This is the visible body of a car roof console. Its rim lies on the headliner. Datum: middle of the rim's windscreen end, x across, y rearward, z into the cabin; the rim plane rises 4° rearward.

- Roof opening: 152 × 200 mm with R25 corners, front edge at y 7, 4 mm thick with headliner. That edge is engaged first, then the console swings up.
- Four spring clips on 2.9 × 9.5 mm thread-forming screws: x ±68, y 103 and 162, 12 mm to the cabin side of the rim.
- Lamp: face 141 × 73 mm, centre (0, 49.7, 19.8), rear edge tilted 13° into the cabin. Its flange seats 7 mm behind the face; its catches grip 9 mm behind.
- Dial: 63 mm across, centre (0, 171, 31.3). Three such screws on a 39.5 mm radius at 30°, 150° and 270° from +x, 9 mm behind it.
- Optional microphone; a 10 mm sensor in each rear corner.
- Loads: 60 N on the lamp, 1.5 N m on the dial.
- Struck edges R5; 85 °C.
- 60,000 a year.

The shell has to look clean in front and hold everything from behind, so it is one PC-ABS moulding with a 2.3 mm wall. Its sides lean inward and draw from the mould.

Four ribs at the windscreen end run past the rim as hooks, whose mouths narrow to 3.9 mm. They take the opening's front edge while the console swings up. The lamp rests on a 2 mm ledge, which its catches grip from behind. The lamp window widens rearward, so it still draws although the lamp is tilted 13°.

Bosses 6 mm across with 2.4 mm pilot holes take the screws. A 1.3 mm rib beside each clip's boss keys the clip against turning.

The grille's slots are 2.3 mm wide and open only in a 19 mm band before the microphone. The sensor seats draw sideways on slides, and the hooks' mouths need another that draws toward the windscreen.

The outer edge is R8.5. The window lips are only R1.3 and miss the R5 asked, because larger lips would leave wide grooves round lamp and dial. Grooves or not, both lips must go to R5 before the mould is cut, with R3 in the corner behind them, or the wall there thins to 0.8 mm. The model below still has the R1.3 lips and lacks the R3 behind them.

The part in build123d (millimetres):

```python
"""Shell."""

from functools import cache
from math import hypot, radians, tan
from build123d import *

DRAFT = 0.6  # of ribs, bosses and bores
WALL, EDGE_R, LIP_R, SIDE_H, RIM_TILT = 2.3, 8.5, 1.3, 36, 4
RIM = [(0, 0, 9), (32, 0.5, 9), (61, 4.5, 7), (79, 17.5, 3), (86.5, 45, 2), (89.5, 105, 2), (91.5, 160, 4),
       (86.5, 194, 16), (68.5, 215.5, 25), (36, 228, 25), (0, 230, 24)]
CROWN = [(-10, 6.5, 1.5), (40, 19.5, 0), (90, 30.2, 0.5), (140, 33, 4), (190, 32, 7.5), (240, 26, 6)]
GRILLE_Y, GRILLE_Z, GRILLE_TILT, GRILLE_BAND = 112.7, 31, 3.3, 19
GRILLE_SLOTS, SLOT_W, SLOT_PITCH, GRILLE_OVAL = (17, 32, 40, 42, 40, 32, 17), 2.3, 4, (22, 13.1)
SENSOR_AT, SENSOR_NORMAL, SENSOR_D, SEAM_D, SEAM_STEP = (84.8, 184.5, 26), (0.85, 0.33, 0.41), 12.5, 17.5, 0.3
BOSS_D, PILOT_D, PILOT_DEPTH = 6, 2.4, 8.2  # for 2.9 thread-forming screws
CLIP_X, CLIP_YS, CLIP_RISE = 68, (103, 162), 12  # roof clips
RIB_T, KEY_FROM, KEY_TO = 1.3, 4.7, 8  # a rib behind each clip's boss keys its forked foot
HOOK_XS, HOOK_Y, HOOK_L, HOOK_GAP, HOOK_H = (20, 40), 8, 4.5, 4, 10  # the lamp end hooks over the roof retainer
GATE_W, GATE_H = 12, 1.3  # a flat on the rim's windscreen end, against which the gate is trimmed
LAMP_Y, LAMP_Z, LAMP_TILT = 49.7, 19.8, 13
LENS_W = 141
LENS_H = 73
LENS_R = (28, 22)
TAB_X = 32
TAB_W = 10
LEDGE = -7
LEDGE_BACK = -9
TUB_INSET = 2
DIAL_Y = 171
DIAL_Z = 31.3
RING_R = 31.5
DECK = -9
DECK_BACK = -11
FLANGE_T = 1.5
EAR_R = 39.5
EAR_ANGLE = 30
FLANGE_R = RING_R + 2.2
LAMP = Pos(0, LAMP_Y, LAMP_Z) * Rot(X=LAMP_TILT)
DIAL = Pos(0, DIAL_Y, DIAL_Z)
RIM_PLANE = Plane.XY.rotated((RIM_TILT, 0, 0))
LENS_TABS = [Rot(Z=a) * Pos(x, LENS_H / 2) for a in (0, 180) for x in (-TAB_X, TAB_X)]
EARS = [Rot(Z=EAR_ANGLE + 120 * k) * Pos(EAR_R, 0) for k in range(3)]
CLIPS = [Pos(s * CLIP_X, y, y * tan(radians(RIM_TILT)) + CLIP_RISE) * Rot(Z=90 - 90 * s) for y in CLIP_YS for s in (-1, 1)]
BOSSES = CLIPS + [DIAL * Pos(Z=DECK) * ear for ear in EARS]
UP, DOWN = (Align.CENTER, Align.CENTER, Align.MIN), (Align.CENTER, Align.CENTER, Align.MAX)


def level(z):
    return Plane.XY.offset(z)


def lens_outline(grow=0):
    with BuildSketch() as outline:
        Rectangle(LENS_W + 2 * grow, LENS_H + 2 * grow)
        for end, radius in zip((0, -1), LENS_R):
            fillet(outline.vertices().group_by(Axis.Y)[end], radius + grow)
    return outline.sketch


def shell_body(wall):
    """The shell's outside, or the room inside a wall. It runs on past the rim."""
    rim = RIM + [(-x, y, lean) for x, y, lean in RIM[-2:0:-1]]
    points = [Vector(x, y) for x, y, _ in rim]
    chords = [b - a for a, b in zip(points, points[1:] + points[:1])]
    inward = [(chords[k - 1].normalized() + chords[k].normalized()).normalized().rotate(Axis.Z, 90) for k in range(len(rim))]
    spacing = [sum(c.length for c in chords[:k]) for k in range(len(rim) + 1)]
    sides = []
    for f in (-0.2, 0.4, 1):
        ring = [p + n * (lean * (0.7 * f + 0.3 * f * f) + wall * hypot(1, lean / SIDE_H)) for p, n, (*_, lean) in zip(points, inward, rim)]
        edge = Edge.make_spline(ring + ring[:1], [(1, 0, 0)] * 2, parameters=spacing, scale=False)
        sides.append(RIM_PLANE.offset(f * SIDE_H) * Face(Wire([edge])))
    with BuildPart() as above:
        for y, z, rise in CROWN:
            with BuildSketch(Plane.XZ.offset(-y)):
                with BuildLine():
                    arc = Bezier((-100, z - wall + rise), (0, z - wall - rise), (100, z - wall + rise))
                    Polyline(arc @ 0, (-100, 80), (100, 80), arc @ 1)
                make_face()
        loft()
    with BuildPart() as body:
        loft(sides)
        add(above.part, mode=Mode.SUBTRACT)
        fillet(body.faces().sort_by(Axis.Z)[-1].edges(), EDGE_R - wall)
    return body.part


def lamp_recess(grow, base, smooth):
    """The lens window widens toward the knob end: it draws although the lamp is tilted, and a blade gets in to prise the lens."""
    with BuildPart() as recess:
        for z in (base, 6):
            flare = (z - LEDGE) * tan(radians(LAMP_TILT / 2 + 1))
            edge = lens_outline(grow + flare).wire()
            with BuildSketch(LAMP * Pos(0, 0.92 * flare, z)):
                make_face(Edge.make_spline(edge.positions([k / 72 for k in range(72)]), periodic=True) if smooth else edge.edges())
        loft()
    return recess.part


def hook_mouth(length):
    """The opening of the roof hooks, seen along x. It narrows toward its throat, and draws the rim up to the headliner."""
    with BuildSketch(Plane.YZ) as mouth:
        Polygon((HOOK_Y, -0.1), (HOOK_Y - HOOK_L, 0), (-length, 0), (-length, -HOOK_GAP - 2), (HOOK_Y - HOOK_L, -HOOK_GAP - 1), (HOOK_Y, -HOOK_GAP), align=None)
    return mouth.sketch


@cache
def roof_hooks():
    """Ribs at the lamp end that run on past the rim as hooks: the console is hooked in there, and swung up on its clips"""
    with BuildPart() as hooks:
        with BuildSketch(Pos(0, HOOK_Y, -HOOK_H)):
            with Locations(*((s * x, 0) for x in HOOK_XS for s in (-1, 1))):
                Rectangle(RIB_T, 3 * HOOK_Y)
        extrude(amount=3 * HOOK_H, taper=-DRAFT)
        with BuildSketch(Plane.YZ):
            toe = HOOK_Y - HOOK_L
            Polygon((1.7, 15), (1.9, 0), (toe, 0), (toe + 0.2, 2.5 - HOOK_H), (HOOK_Y - 1, -HOOK_H), (HOOK_Y + 5, -HOOK_H), (HOOK_Y + 9, 15), align=None)
        extrude(amount=LENS_W, both=True, mode=Mode.INTERSECT)
        extrude(hook_mouth(0), amount=LENS_W, both=True, mode=Mode.SUBTRACT)
    return hooks.part


def clip_key():
    """Braces a clip's boss, and stands up through the fork in the clip's foot, which then can't turn"""
    with BuildPart() as key:
        with BuildSketch(level(-1.5)):
            Rectangle(KEY_TO, RIB_T, align=(Align.MAX, Align.CENTER))
        extrude(amount=21, taper=-DRAFT)
        with Locations((0, 0, 0.3)):
            Box(2 * KEY_FROM, BOSS_D, 2, align=DOWN, mode=Mode.SUBTRACT)
    return key.part


@cache
def shell_room():
    """The inside of the shell, less the collars, bosses and ribs that stand in it"""
    with BuildPart() as room:
        add(shell_body(WALL))
        add(lamp_recess(2.4, LEDGE_BACK, smooth=False), mode=Mode.SUBTRACT)
        with BuildSketch(DIAL * level(DECK + FLANGE_T).location):
            Circle(FLANGE_R)
            with Locations(*EARS), Locations((-4, 0)):
                Rectangle(6, RIB_T)
        extrude(amount=15, taper=-DRAFT, mode=Mode.SUBTRACT)
        with BuildSketch(*BOSSES):
            Circle(BOSS_D / 2)
        extrude(amount=20, taper=-DRAFT, mode=Mode.SUBTRACT)
        add([*(clip * clip_key() for clip in CLIPS), roof_hooks()], mode=Mode.SUBTRACT)
        # ribs behind the grille, on which a microphone seats
        with BuildSketch(Pos(0, GRILLE_Y, GRILLE_Z - 4.5)):
            with Locations((-5.5, 0)):
                Rectangle(RIB_T, 6 * SLOT_PITCH)
            with Locations((2.5, 0)):
                Rectangle(RIB_T, 3 * SLOT_PITCH)
        extrude(amount=6, taper=-DRAFT, mode=Mode.SUBTRACT)
    return room.part


@cache
def shell_outside():
    """The solid shell with what is sunk into it from the front: lens window and ledge, selector window, grille."""
    with BuildPart() as outside:
        add(shell_body(0))
        add(lamp_recess(0.6, LEDGE, smooth=True), mode=Mode.SUBTRACT)
        fillet([e for e in outside.edges(Select.NEW) if (LAMP.inverse() * e).center().Z > LEDGE / 2 and e.length > 20], LIP_R)
        with BuildSketch(DIAL * Pos(Z=DECK + FLANGE_T)):
            Circle(RING_R + 0.3)
        extrude(amount=15, taper=-1, mode=Mode.SUBTRACT)
        fillet(outside.edges(Select.NEW).sort_by(Axis.Z)[-1], LIP_R)
        with BuildSketch(LAMP * Pos(Z=LEDGE_BACK)):
            add(lens_outline(0.3 - TUB_INSET))
            with Locations(*LENS_TABS), Locations((0, -2)):
                Rectangle(TAB_W + 2, 4)
        extrude(amount=LEDGE - LEDGE_BACK, taper=-LAMP_TILT - 1, mode=Mode.SUBTRACT)
        with BuildSketch(level(-0.5)):
            with Locations((0, 0.9)):
                Rectangle(GATE_W + 1, 2)
        extrude(amount=GATE_H + 0.6, taper=DRAFT)
        # the grille's slots fill an oval, and are blind but for a band in the middle
        with BuildSketch() as slots:
            for k, length in enumerate(GRILLE_SLOTS, -3):
                with Locations((0, k * SLOT_PITCH)):
                    SlotOverall(length, SLOT_W)
            Ellipse(*GRILLE_OVAL, mode=Mode.INTERSECT)
        with BuildSketch() as band:
            add(slots.sketch)
            Rectangle(GRILLE_BAND, 8 * SLOT_PITCH, mode=Mode.INTERSECT)
        for sketch, depth in ((slots, 0), (band, 1.6)):
            extrude(sketch.sketch.moved(Pos(0, GRILLE_Y, GRILLE_Z - depth) * Rot(X=GRILLE_TILT)), amount=5, dir=(0, 0, 1), mode=Mode.SUBTRACT)
    return outside.part


def sensor_bore(side, length):
    """Seat of an alarm sensor, with a flared mouth inside a fine seam. It draws along x"""
    (x, y, z), (i, j, k) = SENSOR_AT, SENSOR_NORMAL
    with BuildPart() as bore:
        for out in (-6, length):
            with BuildSketch(Plane((side * (x + out), y, z), z_dir=(side * i, j, k))):
                Circle(SEAM_D / 2 + 0.03 * out)
        loft()
        add(shell_body(SEAM_STEP), mode=Mode.SUBTRACT)
        for out, flare in ((-7, -0.2), (-2, 0), (-1, 0.6), (0, 1.7), (2, 1.8)):
            with BuildSketch(Plane((side * (x + out), y, z), z_dir=(side * i, j, k))):
                Circle(SENSOR_D / 2 + flare)
        loft(ruled=True)
    return bore.part


def pilot_holes():
    with BuildPart() as holes:
        with Locations(*CLIPS):
            Cone(PILOT_D / 2, PILOT_D / 2 - 0.1, PILOT_DEPTH + DECK - DECK_BACK, align=UP)
        with Locations(*BOSSES[len(CLIPS):]):
            Cone(PILOT_D / 2, PILOT_D / 2 - 0.1, PILOT_DEPTH, align=UP)
    return holes.part


with BuildPart() as shell:
    add(shell_outside())
    add(shell_room(), mode=Mode.SUBTRACT)
    split(bisect_by=RIM_PLANE)
    add(split(roof_hooks(), RIM_PLANE, Keep.BOTTOM, mode=Mode.PRIVATE))
    add([sensor_bore(-1, 5), sensor_bore(1, 5), pilot_holes()], mode=Mode.SUBTRACT)

result = shell.part
```
